Cables run up the middle of a robot's forearm joint, inside a hollow reducer shaft that spins at up to 4,000 rpm. Something that doesn't spin with the shaft must lie between them. Datum: the reducer's output face, up is toward the forearm.

- Spinning bore: 19 mm, from the datum down to 62 mm below it, pulley included.
- Cable bundle: 14.5 mm across, greased, twisting by up to 190° each way.
- Fixing point: the forearm's wall, from 0 to 7 mm, with a 28 mm hole. The hole's lower edge has a 1 mm chamfer.
- On top of the wall stand twelve screw heads, 5.5 mm across, on a 40 mm circle.
- It can only be put in from above, after those screws, and must not work loose.
- One per arm, 400 arms a year.

Only 2.25 mm lie between the bundle and the spinning bore on each side. I split them into 0.75 mm of play for the cables, 1 mm of wall and 0.5 mm of air to the shaft. So the tube is 16 mm inside and 18 mm outside. It reaches 66 mm down, 4 mm past the pulley, so no lead can touch the spinning edge.

Acetal suits this: it is slippery against the leads, and springy enough to snap into place. At 400 a year it is turned from rod, and no mould has to be paid for.

The head is 28.1 mm, a light press in the 28 mm hole. At its lower end a barb of 28.5 mm springs out into the chamfer and locks it. A collar 33 mm across and 2 mm thick stops it from above, and clears the screw heads, which begin at 34.5 mm.

The part in OpenSCAD (millimetres):

```openscad
// J4 sleeve.

$fn = 96;

lead = 0.5;  // lead-in chamfer
press = 0.1;
web = 7;  // under the screws of the output

head = 28;
collar = 33;
tube = 18;
bore = 16;
length = 75;

barb = 0.5;  // on the sleeve's head, behind the wall that it is pressed into
barb_h = 0.75;
barb_z = 0.1;  // where the tube ends and the barb starts
barb_lead = (barb - press) / 4;

top = web + 2;
start = top - length;

// It lines the spinning bore of a hollow reducer, and is pressed into the link above it until its barb snaps behind the wall.
module sleeve() {
    rotate_extrude()
        polygon([
            // tube, its two chamfers meet in the middle of the wall
            [(tube + bore) / 4, start],
            [tube / 2, start + lead],
            [tube / 2, barb_z],
            // barb
            [(head + barb) / 2 - lead, barb_z],
            [(head + barb) / 2, barb_z + lead],
            [(head + barb) / 2, barb_h - barb_lead],
            [(head + barb) / 2 - barb_lead, barb_h],
            // head
            [(head + press) / 2, barb_h],
            [(head + press) / 2, web],
            // collar
            [collar / 2 - lead, web],
            [collar / 2, web + lead],
            [collar / 2, top - lead],
            [collar / 2 - lead, top],
            // bore
            [bore / 2 + lead, top],
            [bore / 2, top - lead],
            [bore / 2, start + lead]
        ]);
}

sleeve();
```
